A baby drops 46 mm balls through the top of this toy; you are designing that top. Datum: centre line, y from the front edge of the base, heights from the roof's underside.

It rests on these edges:
- side walls 12 mm thick, centred at x = ±74, y = 141 to 296, with 6 mm dowel holes 21 mm deep at y = 175 and 265, for 25 mm dowels;
- a doorway panel at y = 155 to 161 and a back wall at y = 280 to 289;
- two guide walls between those, with inner faces at x = ±34 in front and ±42.3 at the back.

Balls must fall between the guides with at least 6 mm of room all round at the entry. To stay hidden from the front they must land with their centres behind y = 220. The base below reaches x = ±87 and y = 302, and pressing any edge must not tip the toy. Loads are 109 N down and 90 N up. There is 25 mm of height. It is chewed and wiped; 20,000 a year.

Tipping sets the outline: 174 mm wide and back to y = 302, the roof ends level with the base and never beyond it. Its front edge is at y = 135, 20 mm ahead of the doorway panel.

The hole is 65 mm, 9.5 mm clear round the ball. Centred at y = 235, it puts even a ball against its front rim at y = 225.5, and the rim stays inside the guides and the back wall.

Routed birch plywood, 9 mm thick and varnished, is enough. With 109 N on the front lip and 40 mm of width sharing it, the stress is 109 × 20 / (40 × 9²/6) = 4 MPa.

Four blind dowel holes go 6 mm deep and leave 3 mm over them, so the top stays unbroken. That is short for a 6 mm dowel, but the glue there sees only 90 / (4 × π × 6 × 6) = 0.2 MPa, and the glued wall edges help. The outline and the ball hole are rounded to 1.5 mm on both faces; at the hole this also steers the ball in.

The model, in FreeCAD:

```python
"""Roof."""

import FreeCAD as App
import Part
from FreeCAD import Vector

THICK = 12
MEDIUM = 9
EDGE_R = 1.5
WIDTH, CORNER_R = 174, 6
LENGTH = 302
ROOF_Y = 135
HOLE_D, HOLE_Y = 65, 235
INNER_WIDTH = 136
DOWEL_D = 6
DOWEL_YS = (175, 265)
ROOF_BORE = 6
WALL_X = (INNER_WIDTH + THICK) / 2
DOWELS = [(x, y) for x in (-WALL_X, WALL_X) for y in DOWEL_YS]

roof = Part.makeBox(WIDTH, LENGTH - ROOF_Y, MEDIUM, Vector(-WIDTH / 2, ROOF_Y, 0))
corners = [e for e in roof.Edges if e.BoundBox.ZLength > MEDIUM / 2]
roof = roof.makeFillet(CORNER_R, corners)
roof = roof.cut(Part.makeCylinder(HOLE_D / 2, MEDIUM, Vector(0, HOLE_Y, 0)))
rims = [e for e in roof.Edges if e.BoundBox.ZLength < MEDIUM / 2]
roof = roof.makeFillet(EDGE_R, rims)

# Blind dowel holes, bored up from the underside
dowel_holes = [
    Part.makeCylinder(DOWEL_D / 2, ROOF_BORE, Vector(x, y, 0)) for x, y in DOWELS
]

result = roof.cut(dowel_holes)
Part.show(result)
```
